Under a carriage hangs a welded bracket, and this is its bottom plate. A gear drive on its own mounting plate clamps to the underside. x runs along travel from the carriage's middle, y is the distance out from the track's centre line.

The drive comes fully assembled and slides in from the outside. Its housing and an axle nut stand up through this level, between x = -21 and 121 and outward from y = 459; that includes 5 mm of adjustment. Clamp screws, M10 from below, stand at x = -50 and 152, y = 510 and 566. An adjusting block needs two M8 from below at x = -48 and 150, y = 610.

Welded on top are a wall 12 mm thick along y = 432 to 444, and cheeks 12 mm thick centred on x = -80 and 182. A sheet guard screws to the outer edge with M6 below each cheek.

The pinion pushes along x with 7 kN, 80 mm below the underside. 120 a year.

The drive can only slide in if the plate is open toward the outside, so it becomes a U. The slot is 156 mm wide, from x = -28 to 128, and reaches in to y = 452. That clears the housing and nut by about 7 mm.

Two arms, 70 and 72 mm wide, remain for the clamp screws. The cheeks above stiffen them against the 7,000 x 80 = 560,000 N·mm that the pinion's push brings. The plate runs 12 mm beyond each cheek to leave room for a weld bead.

At 15 mm thick, the plate takes the M10 screws' 13 mm of thread and leaves 4.5 mm on either side of the M6 threads in its outer edge.

It is laser-cut from thicker S235, because the drive's seat has to be parallel to the bracket's upper mounting face. Only when the bracket is welded and stress relieved is the underside milled to size and tapped.

The model, in CadQuery:

```python
"""Drive shelf. Outward is -Y here, so the brief's y = 510 is -510; the underside lies at z = 0."""

import math
import cadquery as cq

SHELF_T = 15
SHELF_IN = -432
SHELF_OUT = -632
SHELF_XS = (-98, 200)
SHELF_SLOT = (-28, 128)
SLOT_END = -452
CLAMP_D = 10
CLAMP_TAPS = [(x, y) for x in (-50, 152) for y in (-510, -566)]
ADJUST_D = 8
ADJUST_Y = -610
ADJUST_TAPS = [(x, ADJUST_Y) for x in (-48, 150)]
GUARD_D = 6
GUARD_DEPTH = 12
GUARD_PITCH = 1
GUARD_DRILL = 5
GUARD_TAPS = [(x, SHELF_OUT, SHELF_T / 2) for x in (-80, 182)]


def blind_tap(d, depth, drill, pitch):
    """A blind thread along +Y, drilled two pitches deeper and ending in the drill's point."""
    r, end = drill / 2, depth + 2 * pitch
    tip = end + r * math.tan(math.radians(31))
    return (
        cq.Workplane("XY")
        .polyline([(0, 0), (d / 2, 0), (d / 2, depth), (r, depth), (r, end), (0, tip)])
        .close()
        .revolve(360, (0, 0), (0, 1))
    )


(x0, x1), (s0, s1) = SHELF_XS, SHELF_SLOT
shelf = (
    cq.Workplane("XY")
    .polyline([
        (x0, SHELF_IN), (x0, SHELF_OUT), (s0, SHELF_OUT), (s0, SLOT_END),
        (s1, SLOT_END), (s1, SHELF_OUT), (x1, SHELF_OUT), (x1, SHELF_IN),
    ])
    .close()
    .extrude(SHELF_T)
)

# Slot end, slot mouth, outer corners
shelf = shelf.edges("|Z").edges(">>Y[1]").fillet(8)
shelf = shelf.edges("|Z").edges("<Y").edges("not(<X or >X)").fillet(3)
shelf = shelf.edges("|Z").edges("<Y").edges("<X or >X").fillet(5)

shelf = shelf.faces(">Z").workplane(origin=(0, 0, 0)).pushPoints(CLAMP_TAPS).hole(CLAMP_D)
shelf = shelf.faces(">Z").workplane(origin=(0, 0, 0)).pushPoints(ADJUST_TAPS).hole(ADJUST_D)

guard_tap = blind_tap(GUARD_D, GUARD_DEPTH, GUARD_DRILL, GUARD_PITCH)
for point in GUARD_TAPS:
    shelf = shelf.cut(guard_tap.translate(point))

result = shelf
```
